Four of these wheels carry the raised ends of a toy tank's two rubber tracks; two drive and two idle. That makes 80,000 a year. Sideways distances are from the tank's middle, in mm.

- Axle: 2 mm steel, its end at 57.5. On the driving pair the last 3.5 is knurled, 2.05 over the crests.
- Hull wall: outer face at 37.5. The wheel assembly should keep about 0.5 of end play to it.
- Track: an elastic belt that needs a 35 mm tread diameter. Its guide humps stand at 42.3 and 59.7 and reach 2 below the tread. The belt drives by friction and should centre itself.
- Torque: 0.02 N m per driving wheel, or 0.04 if one track jams.
- A child pushes the wheel on by hand to a definite stop, and it must stay on.
- It should look like a tank's wheel, with tyre and spokes.

The hard part is a bore that a child can push on and that still holds. Here it is blind and works in steps: a wide entry, a 2.06 mm guide that keeps the wheel straight, then a grip of 1.91 mm only 2.5 mm long. I expect about 80 N to press it home and some 0.06 N m of hold on the knurl, both to be tested. The bore's floor lies 2 mm behind the face and stops on the axle's end.

The hub is 21.5 mm long and ends 0.5 mm from the hull, so it sets the end play itself.

Black PP is tough enough for the tight bore. The wheel is a hollow shell, open behind, with a 2 mm disc and a rib behind each spoke. At 16 mm wide it fits between the humps. The mould parts 7 mm behind the face, and the draft falls away to both sides, so the tread is crowned and centres the belt.

CAD program (FreeCAD, mm):

```python
"""End wheel. Its face lies on z = 0, 59.5 mm from the tank's middle; the hub points to -z, toward the hull."""

import FreeCAD as App
import Part
from FreeCAD import Vector
from math import asin, cos, degrees, radians, sin, tan

END_WHEEL_D, END_WHEEL_W = 35, 16
WHEEL_FACE_Y = 59.5
AXLE_L = 115
END_FLOAT = 0.5  # on each side, with the wheels pushed home
LEAD_IN = 0.3
DRAFT = 1
LUGS, TREAD_RIBS, SPOKES = 20, 72, 6
LUG_H, LUG_W, LUG_SLANT = 1.2, 2.5, 22
TREAD_PARTING = 7  # behind the face, where the lugs end and the ribbed band begins
BLOCKS_FROM, BLOCKS_UNDER, BAND_W, RIB_W, RIB_H, GROOVE_W, GROOVE_DEPTH = 4.6, 0.35, 2.4, 0.75, 0.25, 0.8, 0.4
FACE_STEP, SHOULDER_R, TYRE_WALL, DISC_T = 1, 1.9, 1.25, 2
SPOKE_RIB_W, SPOKE_RIB_H, WINDOW_R, WINDOW_BEVEL = 1.2, 2.2, 0.9, 8
CAP_RING, DIMPLE_D, DIMPLE_DEPTH = (1.4, 2), 1.2, 0.5
HUB_D, HUB_BLEND = 5.2, 1.5
AXLE_GRIP, HUB_GRIP_L, HUB_GUIDE, HUB_GUIDE_L, HUB_RELIEF = 1.91, 2.5, 2.06, 7.5, 2.9
HUB_FLOOR = AXLE_L / 2 - WHEEL_FACE_Y
END_FACE = dict(d=25.2, spoke=2.8, inner=5.6, outer=10.7, dimples=3.7)
PLY = 2.5  # the hull wall's nominal thickness; it sets the moulded hub's length, so keep it from batch to batch
HULL_HALF = 35  # inside


def polar(r, angle, centre=Vector(0, 0, 0)):
    return centre + Vector(r * cos(radians(angle)), r * sin(radians(angle)), 0)


def polygon(points):
    """A closed wire through the points."""
    return Part.makePolygon(points + [points[0]])


def around(shape, count, start=0):
    """Copies of the shape, evenly spaced about the wheel's axis."""
    return [shape.rotated(Vector(0, 0, 0), Vector(0, 0, 1), start + i * 360 / count) for i in range(count)]


def drafted_block(x, z, length, width, height):
    """A block centred on (x, 0) that starts at z and narrows by the draft along its height."""
    ends = []
    for h in (0, height):
        inset = abs(h) * tan(radians(DRAFT))
        a, b = length / 2 - inset, width / 2 - inset
        ends.append(polygon([Vector(x - a, -b, z + h), Vector(x + a, -b, z + h), Vector(x + a, b, z + h), Vector(x - a, b, z + h)]))
    return Part.makeLoft(ends, True, True)


def wheel_lug(r, face_r):
    """One lug: it climbs the sidewall at a slant, turns the shoulder and crosses the outer half of the tread."""
    foot, knee = face_r + 0.6, r - 1.4
    lean = (knee - foot) * tan(radians(LUG_SLANT))
    ends = []
    for z, half in ((-TREAD_PARTING, LUG_W / 2), (0, LUG_W / 2 - TREAD_PARTING * tan(radians(DRAFT)))):
        outline = [(foot, lean - half + 0.25), (knee, -half), (r + 1, -half), (r + 1, half), (knee, half), (foot, lean + half - 0.25)]
        ends.append(polygon([Vector(x, y, z) for x, y in outline]))
    bar = Part.makeLoft(ends, True, True)
    section = [(foot + 0.2, -1.3), (r - LUG_H - 1.2, -1.6), (r - LUG_H - 0.5, -3.4), (r - LUG_H - 0.5, -TREAD_PARTING), (r, -TREAD_PARTING),
               (r - 0.15, -1.5), (r - 1, -0.35), (foot + 0.6, -0.35)]
    ring = Part.Face(polygon([Vector(0, y, z) for y, z in section])).revolve(Vector(0, 0, 0), Vector(0, 0, 1), 360)
    return bar.common(ring).removeSplitter()


def window_outline(face, z, inset):
    """The outline of the window on +x at height z, with all its sides moved in by inset."""
    half = 180 / SPOKES
    side = face["spoke"] / 2 + WINDOW_R
    corner_r = face["outer"] - WINDOW_R
    turn = half - degrees(asin(side / corner_r))
    # centres of the corner arcs
    inner_x = face["inner"] + WINDOW_R
    inner = Vector(inner_x, (inner_x - side / sin(radians(half))) * tan(radians(half)), z)
    outer = polar(corner_r, turn, Vector(0, 0, z))
    radius = WINDOW_R - inset
    p = [polar(radius, 180, inner), polar(radius, 135 + half / 2, inner), polar(radius, 90 + half, inner),
         polar(radius, 90 + half, outer), polar(radius, (90 + half + turn) / 2, outer), polar(radius, turn, outer)]
    p += [Vector(v.x, -v.y, v.z) for v in reversed(p)]
    sides = [
        Part.Arc(p[0], p[1], p[2]),
        Part.LineSegment(p[2], p[3]),
        Part.Arc(p[3], p[4], p[5]),
        Part.Arc(p[5], Vector(face["outer"] - inset, 0, z), p[6]),
        Part.Arc(p[6], p[7], p[8]),
        Part.LineSegment(p[8], p[9]),
        Part.Arc(p[9], p[10], p[11]),
        Part.LineSegment(p[11], p[0]),
    ]
    return Part.Wire([s.toShape() for s in sides])


def wheel_windows(face):
    """The six windows between the spokes."""
    window = Part.makeLoft([window_outline(face, 0, 0), window_outline(face, -DISC_T, DISC_T * tan(radians(WINDOW_BEVEL)))], True, True)
    return around(window, SPOKES)


def fillet_circle(shape, circle_r, radius):
    """Round the circular edge that has the radius circle_r."""
    edges = [e for e in shape.Edges if isinstance(e.Curve, Part.Circle) and abs(e.Curve.Radius - circle_r) < 1e-4]
    return shape.makeFillet(radius, edges)


COLLAR_Y = HULL_HALF + PLY + END_FLOAT
END_HUB_L = WHEEL_FACE_Y - COLLAR_Y  # runs against the hull side
d = END_WHEEL_D
width = END_WHEEL_W
hub_l = END_HUB_L
face = END_FACE

r, face_r = d / 2, face["d"] / 2
carcass, blocks, rim = r - LUG_H, r - BLOCKS_UNDER, r - (width - TREAD_PARTING) * tan(radians(DRAFT))
grip_end, guide_end = HUB_FLOOR - HUB_GRIP_L, HUB_FLOOR - HUB_GUIDE_L
tyre = [(face_r, 0), (face_r + 0.1, -FACE_STEP), (carcass - 0.05, -FACE_STEP), (carcass, -BLOCKS_FROM), (blocks, -BLOCKS_FROM - 0.1),
        (blocks + 0.05, -TREAD_PARTING), (r, -TREAD_PARTING), (rim, -width)]
hollow = [(rim - TYRE_WALL, -width), (rim - TYRE_WALL - 0.3, -TREAD_PARTING), (carcass - TYRE_WALL, -2 * DISC_T), (face_r - 0.3, -DISC_T)]
hub = [(HUB_D / 2 + 0.2, -DISC_T), (HUB_D / 2, -hub_l), (HUB_RELIEF / 2 + LEAD_IN, -hub_l), (HUB_RELIEF / 2, LEAD_IN - hub_l),
       (HUB_RELIEF / 2 - 0.15, guide_end - 2 * LEAD_IN), (HUB_GUIDE / 2, guide_end), (HUB_GUIDE / 2, grip_end - LEAD_IN),
       (AXLE_GRIP / 2, grip_end), (AXLE_GRIP / 2, HUB_FLOOR), (0, HUB_FLOOR)]
rib_from, rib_to = HUB_D / 2 - 0.5, carcass - TYRE_WALL / 2
lug = wheel_lug(r, face_r)

section = polygon([Vector(x, 0, z) for x, z in [(0, 0)] + tyre + hollow + hub])
body = Part.Face(section).revolve(Vector(0, 0, 0), Vector(0, 0, 1), 360)
body = fillet_circle(body, carcass - 0.05, SHOULDER_R)
body = fillet_circle(body, hub[0][0], HUB_BLEND)
body = body.cut(wheel_windows(face))

# a rib behind each spoke
spoke_rib = drafted_block((rib_from + rib_to) / 2, -DISC_T, rib_to - rib_from, SPOKE_RIB_W, -SPOKE_RIB_H)
body = body.fuse(around(spoke_rib, SPOKES, 180 / SPOKES)).removeSplitter()

# mock hub cap and wheel nuts
floor = Vector(0, 0, -DIMPLE_DEPTH)
cap = Part.makeCylinder(CAP_RING[1], DIMPLE_DEPTH, floor).cut(Part.makeCylinder(CAP_RING[0], DIMPLE_DEPTH, floor))
dimple = Part.makeCylinder(DIMPLE_D / 2, DIMPLE_DEPTH, Vector(face["dimples"], 0, -DIMPLE_DEPTH))
body = body.cut([cap] + around(dimple, SPOKES))

# grooves between the blocks of the inner half
groove = drafted_block(r, -width, 2 * GROOVE_DEPTH, GROOVE_W, width - TREAD_PARTING - BAND_W - 0.2)
body = body.cut(around(groove, LUGS, 180 / LUGS))

# ribbed band
tread_rib = drafted_block(r, -TREAD_PARTING, 2 * RIB_H, RIB_W, -BAND_W)
body = body.fuse(around(tread_rib, TREAD_RIBS)).removeSplitter()

body = body.fuse(around(lug, LUGS)).removeSplitter()

result = body
Part.show(result)
```
